When a valve actuator pushes, its nut's 28 mm thrust bearing presses up on this plate with 500 N, or up to 1,000 N by hand key. From the nut's axis (x/y), it rests on posts with M3 threads at ±26/±7.5, -15/72 and -15/98 and guides the nut's 14.94 mm journal, a 7.9 mm shaft at -16.4/21.7, a 2.85 mm sliding rod at 16.0/87.6 and 3 mm gear pins at -6.9/35.2, 3.4/51.1 and 13.9/67.9. On top it carries a motor at 0.2/90.4 with a 7 mm boss and M3 threads 8.5 mm before and behind its axis. It must miss a 13 mm shaft at 0/-26.4 and 6.7 mm columns at -25/64, 25/48.5 and ±26/105.5; greased housing, 0 to 50 °C, 50,000 a year.

The thrust bends the plate between the screws at x = ±26. At the hand key's 1,000 N, the two screws on each side hold 500 N. Counting 25 mm of width beside the nut's hole, the section modulus is 25 × 3.04² / 6 = 38.5 mm³, and 500 N × 19 mm / 38.5 mm³ = 247 MPa. S355 steel yields at 355 MPa. A 2.5 mm sheet would reach 365 MPa and bend for good.

One flat plate also sets the upper ends of the gear axes and the motor, so their spacing comes from one die. I stamp it, which suits 50,000 a year. The smallest hole, 3.05 mm for the sliding rod, is still no smaller than the 3.04 mm sheet, so a punch can pierce it. The holes for nut and shaft, 15 and 8 mm, are reamed afterwards because those parts turn in them. The gear pins have 0.1 mm of play, so the plate drops over all three.

The front is 68 mm wide round the loaded screws. Behind, the plate narrows to 42 mm and passes between the columns.

The part in build123d (millimetres):

```python
"""Bearing plate."""

from math import cos, radians, sin, tan
from build123d import *

JOURNAL_D = 15
PLATE_T = 3.04
PIN_D = 3
SHAFT_D = 8
MESHES = [(0.8, 14, 54, 127), (0.6, 15, 40, 55), (0.6, 18, 45, 57), (0.6, 18, 48, 58), (0.6, 18, 48, 84), (0.5, 14, 50, 170)]


def next_axis(at, mesh):
    module, pinion, wheel, bearing = mesh
    distance = module * (pinion + wheel) / 2
    return at[0] + distance * cos(radians(bearing)), at[1] + distance * sin(radians(bearing))


AXES = [(0, 0)]
for mesh in MESHES:
    AXES.append(next_axis(AXES[-1], mesh))
SPINDLE, OVERRIDE, SLOW, MIDDLE, FAST, RELEASE, MOTOR = AXES
PLATE_SCREWS = [(-26, -7.5), (26, -7.5), (-26, 7.5), (26, 7.5), (-15, 72), (-15, 98)]
MOTOR_SCREWS = [(MOTOR[0], MOTOR[1] + y) for y in (-8.5, 8.5)]
CUT = Mode.SUBTRACT


def both_sides(half):
    return half + [(-x, *rest) for x, *rest in reversed(half)]


PLATE_PLAN = both_sides([(34, -18, 5), (34, 13, 3), (25, 22, 3), (25, 32, 3), (21, 36, 3), (21, 104, 4)])


def outline(corners):
    with BuildSketch() as sketch:
        Polygon(*[c[:2] for c in corners], align=None)
        for x, y, *r in corners:
            if any(r):
                fillet(sketch.vertices().sort_by_distance((x, y, 0))[0], r[0])
    return sketch.face()


def pad(corners, start, end, draft=0, mode=Mode.ADD, plane=Plane.XY):
    """An outline extruded from start to end along the plane's normal; it narrows by the draft on its way."""
    way = plane.z_dir * (end - start)
    solid = Solid.extrude(plane.offset(start) * outline(corners), way)
    if draft:
        sides = [f for f in solid.faces() if abs(f.normal_at().dot(plane.z_dir)) < 0.5]
        solid = solid.draft(sides, Plane(plane.offset(start).origin, z_dir=way), draft)
    add(solid, mode=mode)


def turned(profile, places=((0, 0),), mode=Mode.ADD):
    """A profile of (diameter, z), revolved about an upright axis at each place."""
    corners = [(0, profile[0][1]), *[(d / 2, *rest) for d, *rest in profile], (0, profile[-1][1])]
    solid = Solid.revolve(Plane.XZ * outline(corners), 360, Axis.Z)
    with Locations(*places):
        add(solid, mode=mode)


def boss(d, start, end, places=((0, 0),), draft=0, mode=Mode.ADD):
    turned([(d, start), (d - 2 * abs(end - start) * tan(radians(draft)), end)], places, mode)


def hole(d, start, end, places=((0, 0),), draft=0):
    boss(d, start, end, places, draft, CUT)


PLATE_HOLES = [(JOURNAL_D, [SPINDLE]), (SHAFT_D, [OVERRIDE]), (7.1, [MOTOR]), (PIN_D + 0.1, [SLOW, MIDDLE, FAST]), (PIN_D + 0.05, [RELEASE]), (3.4, PLATE_SCREWS + MOTOR_SCREWS)]

with BuildPart() as part:
    pad(PLATE_PLAN, 0, PLATE_T)
    for d, places in PLATE_HOLES:
        hole(d, 0, PLATE_T, places)

result = part.part
```
